Two cable sockets need a fixed home behind a robot's base plate, so that a fitter can unplug the motor there. Take as datum the midpoint between two M6 threads, 56 mm apart, in the plate's rear face. The sockets' axes run parallel to that face and square to the line of the threads. They lie 52 mm behind the face and 22 mm to each side of the datum. Each socket has an M25 x 1.5 neck with 9 mm of thread, a 30 mm hexagon behind the wall and a 3.5 mm nut in front. The wall's outer face is 36 mm outward from the thread line. Inward, a gearbox flange begins 29.5 mm from that line. Along the line there is 100 mm of room between frame pads. Allow for a 100 N pull on a plug. The hall is cleaned with water. We use 200 a year.

An angle does the job: a foot on the plate and a shelf for the sockets. I cut it by laser from 3 mm 5052-H32 and bend it once, with a 3 mm inner radius. This alloy bends well and stands water without paint.

The bracket is 84 mm wide, inside the 100 mm of room. The shelf reaches 76 mm back from the plate. A 30 mm nut is 34.6 mm over its corners, so it ends 69 mm back and sits fully on the shelf, with 9 mm between the two nuts. The socket holes are 25.3 mm.

A pull of 100 N at 52 mm gives 5.2 N·m at the bend. On 84 x 3 mm that is 41 MPa, well below yield.

The foot runs 14 mm inward from the centres of its 6.6 mm screw holes and stops 15.5 mm short of the gearbox flange. The free corners are rounded to 6 mm for the fitter's hands.

The part in OpenSCAD (millimetres):

```openscad
// Connector bracket. Its foot lies on z = 0; the shelf runs to -z. The datum midway between the two threads is at (0, 119, 0); +y points outward.

$fn = 96;
eps = 1;

clear_6 = 6.6;  // ISO 273 medium
socket_x = 22;
bracket_w = 84;
bracket_t = 3;
bracket_r = 3;
bracket_top = 155;
bracket_out = 76;
bracket_drop = 50;
bracket_screw_x = 28;
bracket_screw_z = 119;
bracket_socket_out = 52;
bracket_hole = 25.3;
bracket_corner = 6;
bracket_holes = [[-bracket_screw_x, bracket_screw_z], [bracket_screw_x, bracket_screw_z]];

top = bracket_top;
t = bracket_t;

// Area behind the bend, inset from the outer faces; e extends its open ends.
module bend_area(inset, e = 0) {
    hull() {
        polygon([
            [top - bracket_drop - e, -inset],
            [top - bracket_drop - e, -bracket_out - e],
            [top - inset, -bracket_out - e]
        ]);
        translate([top - t - bracket_r, -t - bracket_r])
            circle(r = bracket_r + t - inset);
    }
}

module profile() {
    difference() {
        bend_area(0);
        bend_area(t, eps);
    }
}

// A plate from y = 0 up, with its two lower corners rounded.
module plate_outline(length) {
    hull() {
        for (s = [-1, 1])
            translate([s * (bracket_w / 2 - bracket_corner), bracket_corner])
                circle(r = bracket_corner);
        translate([-bracket_w / 2, bracket_corner])
            square([bracket_w, length - bracket_corner]);
    }
}

difference() {
    intersection() {
        rotate([90, 0, 90])
            linear_extrude(height = bracket_w, center = true)
                profile();
        // Rounded end of the foot
        translate([0, top - bracket_drop, -bracket_out - eps])
            linear_extrude(height = bracket_out + 2 * eps)
                plate_outline(bracket_drop + eps);
        // Rounded end of the shelf
        translate([0, top + eps, -bracket_out])
            rotate([90, 0, 0])
                linear_extrude(height = bracket_drop + 2 * eps)
                    plate_outline(bracket_out + eps);
    }
    for (p = bracket_holes)
        translate([p[0], p[1], -t - eps])
            cylinder(h = t + 2 * eps, d = clear_6);
    for (s = [-1, 1])
        translate([s * socket_x, top + eps, -bracket_socket_out])
            rotate([90, 0, 0])
                cylinder(h = t + 2 * eps, d = bracket_hole);
}
```
